Each corner of a robot's welded pedestal needs a true seat for one of the robot's four feet. Measured from the seat's centre, two M24 bolts come down at (32.3, -41.5) and (-41.5, 32.3) mm and reach 34 mm below the seat. At two of the corners a 20 mm locating pin stands at (-2.2, -2.2) and needs 25 mm of depth. The foot is 195 × 167 mm and reaches up to 100 mm from the centre, along either axis depending on the corner. A hard stop presses a corner with 42 kN or lifts it with 33 kN. The seats stand on the pedestal's 30 mm top plate and must lie in one plane although the pedestal is welded. It is hosed down daily. 1600 a year.

Welding pulls the pedestal out of true, so the seat has to be finished last. I cut the pad from 40 mm mild steel plate, weld it on, and then face it to 35 mm together with the other three. The holes are drilled, tapped and reamed in that same state, so their pattern is true across all four corners.

A 200 mm square covers the foot whichever way it lies, so one pad serves every corner. The M24 threads run right through and hold the bolts over 34 mm; the drill goes on 15 mm into the top plate, so that the tap can run out there. Shared by two bolts, 33 kN is about 47 MPa on each one's 353 mm². The 20 mm hole is reamed 26 mm deep in every pad, although only two receive a pin; one part is simpler than two. The top edge has a 1 mm chamfer.

The part in build123d (millimetres):

```python
"""Pedestal pad. The origin is the middle of its underside, and the seat lies at z = 35; x and y point outward from the pedestal's middle."""

import math
from collections import namedtuple
from build123d import *

STOCK = 3
PLATE_EDGE = 1
PITCH = {3: 0.5, 4: 0.7, 5: 0.8, 6: 1, 8: 1.25, 10: 1.5, 12: 1.75, 16: 2, 20: 2.5, 24: 3}
Z = Vector(0, 0, 1)
Drilled = namedtuple("Drilled", "at along d depth tap tap_depth pitch ream sink", defaults=(0, 0, 0, False, 0))


def reamed(at, along, d, depth):
    return Drilled(Vector(at), along, d, depth, ream=True)


def tapped(at, along, size, depth, pitch=None):
    pitch = pitch or PITCH[size]
    return Drilled(Vector(at), along, round(size - pitch, 1), depth + 3 * pitch, size, depth, pitch)


def polar(r, angle, centre=(0, 0)):
    return centre[0] + r * math.cos(math.radians(angle)), centre[1] + r * math.sin(math.radians(angle))


def circle_of(r, count, start=0, centre=(0, 0)):
    return [polar(r, start + 360 * k / count, centre) for k in range(count)]


PAD_SIZE = 200
PAD_T = 35
PAD_AT = 285
BASE_BOLTS = [polar(400, 45 + 90 * k + a) for k in range(4) for a in (-7.5, 7.5)]  # eight M24 on a circle of 800
DOWEL_D = 20
DOWEL_SUNK = 26
DOWEL_ANGLE = 45
BASE_DOWELS = circle_of(400, 2, DOWEL_ANGLE)  # a round pin locates the robot, and a diamond pin with its lands across the line between them clocks it
PAD_HOLES = [*(tapped((x - PAD_AT, y - PAD_AT, PAD_T), -Z, 24, PAD_T + 6) for x, y in BASE_BOLTS[:2]), reamed(Vector(*BASE_DOWELS[0], PAD_T) - (PAD_AT, PAD_AT), -Z, DOWEL_D, DOWEL_SUNK)]


def outline(points):
    """A face through corners (x, y, radius)."""
    spots, arcs = [Vector(x, y) for x, y, _ in points], []
    for k, (_, _, r) in enumerate(points):
        here = spots[k]
        back, ahead = (spots[k - 1] - here).normalized(), (spots[(k + 1) % len(spots)] - here).normalized()
        half = math.radians(back.get_angle(ahead)) / 2
        arcs.append((here + back * (r / math.tan(half)), here + (back + ahead).normalized() * (r / math.sin(half) - r), here + ahead * (r / math.tan(half))) if r else (here,))
    return joined(arcs)


def joined(arcs):
    edges = []
    for arc, following in zip(arcs, arcs[1:] + arcs[:1]):
        edges += [Edge.make_three_point_arc(*arc)] if len(arc) > 1 else []
        edges.append(Edge.make_line(arc[-1], following[0]))
    face = Face(Wire(edges))
    return face if face.normal_at().Z > 0 else -face


def sharp_edges(shape):
    """Edges at which the faces meet at over 35 degrees."""
    normals = {}
    for face in shape.faces():
        for edge in face.edges():
            normals.setdefault(edge, []).append(face.normal_at(edge @ 0.5))
    return [edge for edge, pair in normals.items() if len(pair) == 2 and pair[0].get_angle(pair[1]) > 35]


def upright(face, z0, z1, edge=0):
    """A plan view drawn from z0 to z1, with its edges rounded."""
    with BuildPart() as body:
        extrude(Plane.XY.offset(z0) * face, amount=z1 - z0, dir=Z)
        if edge:
            fillet(sharp_edges(body.part), edge)
    return body.part


def bevelled(pad, *ways, size=STOCK + 1):
    """A pad with a bevel round each face that looks along one of these ways. On a casting it runs on under the stock, so that the mill leaves no square edge."""
    with BuildPart() as body:
        add(pad)
        chamfer([edge for along in ways for edge in body.faces().sort_by(Axis((0, 0, 0), along))[-1].edges()], size)
    return body.part


def box_outline(x0, x1, y0, y1, r=0):
    return outline([(x0, y0, r), (x1, y0, r), (x1, y1, r), (x0, y1, r)])


def spun(points):
    """A body of revolution about z through (radius, z) or (radius, z, corner radius)."""
    with BuildPart() as body:
        revolve(Plane.XZ * outline([(*p, 0)[:3] for p in points]), axis=Axis.Z)
    return body.part


def drill(holes):
    """Takes the drilled, reamed and tapped holes out of the part that is being built."""
    tools = []
    for hole in holes:
        r = hole.d / 2
        wide = (hole.tap or hole.d) / 2
        mouth = [(wide, hole.sink / 2 - wide), (hole.sink / 2, 0)] if hole.sink else [(wide, 0)]
        section = [(0, 0), (0, hole.depth + r / math.tan(math.radians(59))), (r, hole.depth), *([(r, hole.tap_depth), (wide, hole.tap_depth)] if hole.tap else []), *mouth]
        tools.append(Plane(hole.at, z_dir=hole.along) * spun(section))
    add(tools, mode=Mode.SUBTRACT)


def panel(length, width, r=6):
    return box_outline(-length / 2, length / 2, -width / 2, width / 2, r)


with BuildPart() as pad:
    add(bevelled(upright(panel(PAD_SIZE, PAD_SIZE), 0, PAD_T), Z, size=PLATE_EDGE))
    drill(PAD_HOLES)

result = pad.part
```
